A toy robot wears a belt round its hips, and this is the front half, which also carries a lit lens in its buckle; 100,000 are needed a year. Measured from the robot's middle, the joint plane with the back half and the floor: the pelvis is 45 mm wide, its face lies 21 mm forward and has two 2.5 mm holes at 14 mm either side, 216 mm up; the back half has screw wells at 40.7 mm either side, 222.3 mm up, each with a 5.56 mm socket 1 mm deep, and its 2.6 mm screws reach 5.4 mm past the joint; the six-sided lens is 24 mm high, 13.6 mm wide and 1.8 mm thick, centred 207 mm up, before a 3 mm lamp whose tip lies 23.6 mm forward. The thighs rock 7 degrees each way below it, as discs of 20 mm radius about an axis 186 mm up, from 24 mm off the middle outward.

The belt is a visible shell with little load, so it is moulded in ABS with 1.6 mm walls and painted. The mould opens fore and aft, the direction of screws, pegs and lens. Four places would be far over that wall if they were solid: the tongue below the buckle would be 1.6 + 2 = 3.6 mm thick, 4.1 mm under its pads; the step of each bracket 3.8 mm; a round boss for each peg 4 mm across; and an 8.2 mm screw boss (8.2 − 2.1) / 2 = 3.05 mm thick round its pilot. They would show sink marks, and the tongue would take about (3.6 / 1.6)² = 5 times as long to cool. So the tongue is cored 2 mm deeper from behind, and each bracket's step 2.2 mm deep from the joint face, round the screw boss, where the back half covers the core. That leaves 1.6 mm, 2.1 mm under the pads and 2.2 mm at the brackets' rims. Each peg and the shoulder behind it are one cross of 1 mm ribs, as a round peg on a cross would be an undercut. The screw boss has the post's 5.4 mm, which leaves (5.4 − 2.1) / 2 = 1.65 mm round the pilot.

The lower hem is a shield: 175.5 mm up at the middle, climbing to 210.5 mm at 37 mm out, so that the thighs can swing. Two tapered 2.4 mm pegs enter the pelvis by 2 mm and fix the belt's place. At each side a bracket carries a 5.4 mm post. Its tip enters the back half's socket by 1 mm to align the joint, and its 2.1 mm pilot takes the screw's thread.

The buckle stands 31 mm forward. A recess 1 mm deep, with a ledge 1.2 mm wide, seats the lens for cementing. That leaves 30 − 23.6 = 6.4 mm between lamp and lens for the light to spread. Panel lines are 0.4 mm deep.

CAD program (CadQuery, mm):

```python
"""Belt front."""

import math
import cadquery as cq

WALL = 1.6
DRAFT = 1.5
BOSS_DRAFT = 0.6
SCORE, SCORE_DEPTH = 0.7, 0.4  # panel lines
PILOT = 2.1
POST_D = 5.4
SPIGOT = 1.0  # a post's tip enters its well by this
PEG_D = 2.4
SIDES = (1, -1)  # left and right
PELVIS_DEPTH = 21
BELT = [(170, -27, 27, 26, 0.62), (196, -32, 32, 27, 0.5), (211, -36, 36, 27.5, 0.4), (228, -36.5, 36.5, 27.5, 0.4)]
BELT_TOP = 222.5
BELT_HEM = [(7, 175.5), (11.5, 194), (24, 201.5), (37, 210.5)]
BUCKLE = [(-6.3, 193), (6.3, 193), (8.8, 208), (6.8, 221), (-6.8, 221), (-8.8, 208)]
BUCKLE_DEPTH = 31
LENS_SEAT = BUCKLE_DEPTH - 1
TONGUE = [(-7, 176.5), (7, 176.5), (8.5, 194), (-8.5, 194)]
TONGUE_CORE = [(-5.1, 178.5), (5.1, 178.5), (6.2, 191.5), (5.3, 193.2), (-5.3, 193.2), (-6.2, 191.5)]
TONGUE_PADS = [[(-3.8, 189), (3.8, 189), (3.8, 192), (-3.8, 192)], [(-4.3, 186.2), (4.3, 186.2), (4.3, 187.8), (-4.3, 187.8)],
               [(-3.3, 180.5), (3.3, 180.5), (4.3, 185), (-4.3, 185)]]
BELT_LINES = [[(15.5, 204.5), (27.5, 214)], [(14, 197.5), (14.5, 202.5), (27, 211.3)], [(16, 199.5), (29, 208.5)],
              [(17.5, 215), (16.5, 221.5)], [(21.3, 216), (21.3, 221.5)], [(25, 217.5), (25, 221.5)]]
BRACKET_AT = (40.7, 222.3)
BRACKET = [(34.5, 217), (44, 218), (47.7, 222), (47.7, 227), (40.5, 235.5), (39, 234.5), (34.5, 227)]
BRACKET_STEP = [(34.6, 214.5), (41.5, 213), (44.5, 215.5), (45.5, 226), (39, 232), (34.6, 226)]
BRACKET_CORE = [(36.2, 215.8), (41.1, 214.7), (43, 216.4), (44.2, 220.5), (44.4, 224.8), (39.2, 229.6), (36.2, 225.5)]  # passes round the screw boss
BELT_PEGS = [(-14, 216), (14, 216)]
FAR = 60


def tan(angle):
    return math.tan(math.radians(angle))


def polar(radius, angle, about=(0, 0)):
    return about[0] + radius * math.cos(math.radians(angle)), about[1] + radius * math.sin(math.radians(angle))


def spot(u, v, h):
    """The point at height h over (u, v) of the parting plane."""
    return cq.Vector(u, -h, v)


def box(u0, u1, v0, v1):
    return [(u0, v0), (u1, v0), (u1, v1), (u0, v1)]


def flipped(outline, side):
    return [(side * u, v) for u, v in outline]


def shrunk(outline, by):
    """The outline with every side moved inward."""
    turn = math.copysign(1, sum(a[0] * b[1] - b[0] * a[1] for a, b in zip(outline, outline[1:] + outline[:1])))
    points, moved = [cq.Vector(*p) for p in outline], []
    for a, b, c in zip(points[-1:] + points, points, points[1:] + points[:1]):
        m, n = (cq.Vector(-d.y, d.x).normalized() * turn for d in (b - a, c - b))
        p = b + (m + n) * (by / (1 + m.dot(n)))
        moved.append((p.x, p.y))
    return moved


def loop(outline, h, r=0):
    """The outline as a wire at height h, its corners rounded by r."""
    points = [spot(u, v, h) for u, v in outline]
    if r <= 0:
        return cq.Wire.makePolygon(points, close=True)
    corners = []
    for a, b, c in zip(points[-1:] + points, points, points[1:] + points[:1]):
        p, q = (a - b).normalized(), (c - b).normalized()
        angle = math.acos(p.dot(q)) / 2
        corners.append((b + p * (r / math.tan(angle)), b + (p + q).normalized() * (r / math.sin(angle) - r), b + q * (r / math.tan(angle))))
    edges = []
    for c, d in zip(corners, corners[1:] + corners[:1]):
        edges += [cq.Edge.makeThreePointArc(*c), cq.Edge.makeLine(c[2], d[0])]
    return cq.Wire.assembleEdges(edges)


def ruled(loops):
    """A loft with straight flanks, whose flat faces are true planes."""
    faces = cq.Solid.makeLoft(loops, True).Faces()
    faces = [cq.Face.makeFromWires(f.outerWire()) if f.geomType() == "BSPLINE" else f for f in faces]
    return cq.Solid.makeSolid(cq.Shell.makeShell(faces))


def stack(outline, levels, r=0):
    """A ruled body through the outline at levels of (height, how far it is drawn in)."""
    return ruled([loop(shrunk(outline, by), h, r and max(r - by, 0.3)) for h, by in levels])


def prism(outline, h0, h1, draft=DRAFT, r=0):
    """Has its size at h0, and narrows toward h1."""
    return stack(outline, [(h0, 0), (h1, abs(h1 - h0) * tan(draft))], r)


def block(outline, top, bevel, inset=0, draft=DRAFT):
    """A drafted lump with a bevelled top that stands on the parting plane; with inset, the room inside it."""
    bevel, top, foot = max(bevel - 0.6 * inset, 0.3), top - inset, -2 - inset / 2
    return stack(outline, [(h, inset + h * tan(draft) + by) for h, by in ((foot, 0), (top - bevel, 0), (top, bevel))])


def section(at):
    """A workplane for profiles of (radius, height) about the pull through a point."""
    return cq.Workplane(cq.Plane(origin=(at[0], 0, at[1]), xDir=(1, 0, 0), normal=(0, 0, -1)))


def turned(at, profile):
    """Revolved about the pull through a profile of (radius, height) that starts and ends on the axis."""
    return section(at).polyline(profile).close().revolve(360, (0, 0, 0), (0, 1, 0))


def peg(at, d, h0, h1, draft=BOSS_DRAFT):
    """A round pin of diameter d at h0 that narrows toward h1; a negative draft widens it."""
    return turned(at, [(0, h0), (d / 2, h0), (d / 2 - abs(h1 - h0) * tan(draft), h1), (0, h1)])


def knob(at, d, top, edge, foot=-2):
    """A round lump with a rounded edge."""
    r = d / 2
    arc = [polar(edge, a, (r - edge, top - edge)) for a in (6, 45, 84)]
    return (
        section(at)
        .moveTo(0, foot)
        .lineTo(r + (top - foot) * tan(BOSS_DRAFT), foot)
        .lineTo(*arc[0])
        .spline(arc[1:], includeCurrent=True)
        .lineTo(0, top)
        .close()
        .revolve(360, (0, 0, 0), (0, 1, 0))
    )


def flowing(rows, step=0.2):
    """Many close rows, on curves that pass through the given ones and never overshoot them."""
    spans = [math.hypot(b[0] - a[0], max(abs(q - p) for p, q in zip(a[1:4], b[1:4]))) for a, b in zip(rows, rows[1:])]
    rates = [[(q - p) / s for p, q in zip(a, b)] for a, b, s in zip(rows, rows[1:], spans)]
    slopes = [rates[0], *([2 * p * q / (p + q) if p * q > 0 else 0 for p, q in zip(a, b)] for a, b in zip(rates, rates[1:])), rates[-1]]
    fine = []
    for k, s in enumerate(spans):
        for t in (i / round(s / step) for i in range(round(s / step))):
            fine.append([(1 + 2 * t) * (1 - t) ** 2 * a + t * (1 - t) ** 2 * s * p + t * t * (3 - 2 * t) * b + t * t * (t - 1) * s * q
                         for a, b, p, q in zip(rows[k], rows[k + 1], slopes[k], slopes[k + 1])])
    return fine + [list(rows[-1])]


def arch(poles):
    """The even cubic B-spline of seven poles, as a wire."""
    a, b, c, d, e, f, g = poles
    knots = [a, b * (1 / 4) + c * (7 / 12) + d * (1 / 6), c * (1 / 6) + d * (2 / 3) + e * (1 / 6),
             d * (1 / 6) + e * (7 / 12) + f * (1 / 4), g]
    edge = cq.Edge.makeSpline(knots, tangents=[(b - a) * 3, (g - f) * 3], parameters=[0.0, 1.0, 2.0, 3.0, 4.0], scale=False)
    return cq.Wire.assembleEdges([edge])


def hull(rows, inset=0, sections=8):
    """A smooth half body along v through rows of (v, u0, u1, height, fullness), drafted all round; with inset, the room inside it."""
    fine, laid = flowing(rows), []
    low, high = rows[0][0], rows[-1][0]
    for row in fine:
        if inset > 0 and not low + inset <= row[0] <= high - inset:
            continue
        near = [(r, math.sqrt(inset ** 2 - (r[0] - row[0]) ** 2)) for r in fine if abs(r[0] - row[0]) <= inset]
        u0, u1, top = (sign * min(sign * r[i] - w for r, w in near) for i, sign in ((1, -1), (2, 1), (3, 1)))
        if not inset or (u1 - u0 > 2.5 and top > 1):
            laid.append((row[0], u0, u1, top, row[4]))
    foot, arches = -1.5 - inset / 2, []
    for k in range(sections):
        v, u0, u1, top, full = laid[round(k * (len(laid) - 1) / (sections - 1))]
        mid, wide, tilt = (u0 + u1) / 2, (u1 - u0) / 2, tan(DRAFT) * (1 - 2 * k / (sections - 1))
        shoulder = [(1, foot), (1, (0.36 + 0.48 * full) * top), (0.54 + 0.42 * full, top)]
        poles = [(-a, h) for a, h in shoulder] + [(0, top)] + shoulder[::-1]
        arches.append(arch([spot(mid + a * (wide - h * tan(DRAFT)), v + h * tilt, h) for a, h in poles]))
    skin = next(f for f in cq.Solid.makeLoft(arches).Faces() if f.geomType() == "BSPLINE")
    *rims, first, last = sorted(skin.Edges(), key=lambda e: -e.positionAt(0.5).y)
    chords = [cq.Edge.makeLine(e.startPoint(), e.endPoint()) for e in (first, last)]
    ends = [cq.Face.makeFromWires(cq.Wire.assembleEdges(edges))
            for edges in ([*rims, *chords], [first, chords[0]], [last, chords[1]])]
    return cq.Solid.makeSolid(cq.Shell.makeShell([skin, *ends]))


def height(body, at):
    """How far the body's surface stands over a point of the parting plane."""
    inside = cq.Edge.makeLine(spot(*at, 0), spot(*at, FAR)).intersect(body.val())
    return max(-p.Y for p in inside.Vertices())


def plate(body, outline, rise, bevel):
    """An armour plate with bevelled edges that stands proud of a curved body."""
    crown = shrunk(outline, bevel)
    tops = [cq.Vector(u, v, height(body, (u, v))) for u, v in crown]
    centre = sum(tops, cq.Vector()) * (1 / len(tops))
    normal = sum(((a - centre).cross(b - centre) for a, b in zip(tops, tops[1:] + tops[:1])), cq.Vector())

    def level(u, v):
        return centre.z - ((u - centre.x) * normal.x + (v - centre.y) * normal.y) / normal.z

    layers = ((shrunk(outline, -0.15), -3.5), (outline, -0.3), (crown, rise))
    return ruled([cq.Wire.makePolygon([spot(u, v, level(u, v) + up) for u, v in points], close=True) for points, up in layers])


def stroke(line, wide):
    """The outline of an open polyline drawn with a width."""
    points = [cq.Vector(*p) for p in line]
    normals = [cq.Vector(a.y - b.y, b.x - a.x).normalized() for a, b in zip(points, points[1:])]
    sides = [(m + n) * (wide / 2 / (1 + m.dot(n))) for m, n in zip(normals[:1] + normals, normals + normals[-1:])]
    around = [p + s for p, s in zip(points, sides)] + [p - s for p, s in zip(points, sides)][::-1]
    return [(p.x, p.y) for p in around]


def scores(floor, lines, wide=SCORE, low=-1):
    """Cutters for panel lines, which go down to the floor body."""
    return [prism(stroke(line, wide), low, FAR, -0.3).cut(floor) for line in lines]


def under():
    """All that lies on the other side of the parting plane."""
    return cq.Workplane("XZ").rect(800, 800).extrude(-120)


def cross_peg(at):
    """A peg and the shoulder behind it, as two crossed 1 mm ribs that rise from the peg's tip to the wall."""
    tip, (u, v) = PELVIS_DEPTH - 2, at
    form = turned(at, [(0, tip), (PEG_D / 2 - 0.04, tip), (PEG_D / 2, PELVIS_DEPTH), (2, PELVIS_DEPTH), (2.4, FAR), (0, FAR)])
    return [form.intersect(cq.Workplane(obj=prism(box(u - a, u + a, v - b, v + b), tip - 1, FAR + 1, -BOSS_DRAFT)))
            for a, b in ((3, 0.45), (0.45, 3))]


def pilot(at, tip, end):
    return turned(at, [(0, tip - 0.1), (PILOT / 2 + 0.4, tip - 0.1), (PILOT / 2 + 0.04, tip + 0.3),
                       (PILOT / 2 + 0.04 - (end - tip) * tan(BOSS_DRAFT), end), (0, end)])


def hollow(room, bosses=()):
    """What a half shell's core takes away: its room and all beyond the parting, but for the bosses."""
    core = room.union(under())
    for boss in bosses:
        core = core.cut(boss)
    return core


def belt_form(inset=0):
    return cq.Workplane(obj=hull(BELT, inset)).union(block(BUCKLE, BUCKLE_DEPTH, 0.6, inset, 0.6))


def belt_hems():
    """What trims the girdle to its shield shape."""
    hem = BELT_HEM
    below = [(45, hem[-1][1]), (45, 160), (-45, 160), (-45, hem[-1][1]), *flipped(hem, -1)[::-1], *hem]
    return [prism(below, -5, 36, 0.7), prism(box(-45, 45, BELT_TOP, 240), -5, 36, 0.7)]


def lens_outline():
    return shrunk(BUCKLE, 1.9)


belt = belt_form()
room = belt_form(WALL).union(plate(belt, TONGUE_CORE, 2 - WALL, 0.5))  # leaves one wall in the tongue
belt = belt.union(plate(belt, TONGUE, 2, 1))
for score in scores(hull(BELT, SCORE_DEPTH), [flipped(line, side) for line in BELT_LINES for side in SIDES], low=15):
    belt = belt.cut(score)
for pad in [plate(belt, o, 0.5, 0.4) for o in TONGUE_PADS]:
    belt = belt.union(pad)

belt = belt.cut(hollow(room, [rib for at in BELT_PEGS for rib in cross_peg(at)]))
for hem in belt_hems():
    belt = belt.cut(hem)

for side in SIDES:
    at = flipped([BRACKET_AT], side)[0]
    belt = (
        belt.union(prism(flipped(BRACKET, side), 0, 2.2, 3, 0.8))
        .union(prism(flipped(BRACKET_STEP, side), 0, 3.8, 3, 0.8))
        # the post stands free in the step's core
        .cut(prism(flipped(BRACKET_CORE, side), -1, 3.8 - WALL))
        .union(knob(at, POST_D, 7.3, 0.8, foot=3.2))
        .union(knob(at, 4.4, 9, 1.2, foot=6))
        .union(peg(at, POST_D, -SPIGOT, 3, -BOSS_DRAFT))
        .cut(pilot(at, -SPIGOT, 7))
    )

belt = belt.cut(prism(lens_outline(), LENS_SEAT, 34, 0)).cut(prism(shrunk(lens_outline(), 1.2), 27, 34, 0))

result = belt
```
